While the machine moves the wrist, the patient's elbow rests on the table behind it. I want a loose cushion there, and you have its filling.

The forearm leaves the machine's padded support about 66 mm above the table and slopes down at 13 degrees. The elbow comes to rest about 70 mm farther back, and may lie some way to either side, for left or right arms. Expect up to 50 N from an elbow that is leaned on, for up to an hour.

The filling goes into a cloth cover 1 mm thick, which comes off for washing. The cover is closed by a zip round its foot, on a 9 mm tape that starts 1 mm above the table and has to stand upright. Production is 150 a year.

At the elbow the forearm's line is 66 - 70 x tan 13° = 50 mm above the table. With the cloth on, the cushion is 46 mm high, just below that line, so the arm rests on it without being lifted. The foam itself is 44 mm high.

It is 182 mm long across the arm, which leaves room for an elbow to either side, and 82 mm wide. The top is a gentle crown of 46 mm radius that runs into rounded sides of 26.5 mm, so no edge presses under the forearm. The ends are rounded to 13 mm.

The sides stay upright to 12.5 mm above the table. The zip's tape ends at 10 mm, so it lies flat against them.

I pour it in a mould with a flat lid that forms the underside. The shape only narrows upward from there, so it comes out without a split mould.

CAD program (CadQuery, mm):

```python
"""Cushion foam."""

import math
import cadquery as cq

CUSHION_W = 84
CUSHION_L = 184
CUSHION_H = 46
CUSHION_SKIRT = 12.5
CUSHION_SIDE_R, CUSHION_CROWN_R, CUSHION_END_R = 27.5, 47, 14
CLOTH_T = 1


def polar(radius, degrees):
    return cq.Vector(radius * math.cos(math.radians(degrees)), radius * math.sin(math.radians(degrees)))


def mirrored(point):
    return (-point.x, point.y)


def cushion_body(inset):
    """The cushion, so far inside its cover's face."""
    half, side, crown = CUSHION_W / 2 - inset, CUSHION_SIDE_R - inset, CUSHION_CROWN_R - inset
    side_centre = cq.Vector(half - side, CUSHION_SKIRT)
    crown_centre = cq.Vector(0, CUSHION_H - CUSHION_CROWN_R)

    # A short straight touches both the side and the crown circles, square to this bearing
    span = side_centre - crown_centre
    bearing = math.degrees(math.atan2(span.y, span.x) + math.acos((crown - side) / span.Length))
    side_mid = side_centre + polar(side, bearing / 2)
    side_end = side_centre + polar(side, bearing)
    crown_end = crown_centre + polar(crown, bearing)

    return (
        cq.Workplane("XZ")
        .moveTo(half, CLOTH_T)
        .lineTo(half, CUSHION_SKIRT)
        .threePointArc((side_mid.x, side_mid.y), (side_end.x, side_end.y))
        .lineTo(crown_end.x, crown_end.y)
        .threePointArc((0, CUSHION_H - inset), mirrored(crown_end))
        .lineTo(*mirrored(side_end))
        .threePointArc(mirrored(side_mid), (-half, CUSHION_SKIRT))
        .lineTo(-half, CLOTH_T)
        .close()
        .extrude(CUSHION_L / 2 - inset, both=True)
        .faces("|Y")
        .edges("not <Z")
        .fillet(CUSHION_END_R - inset)
    )


result = cushion_body(CLOTH_T)
```
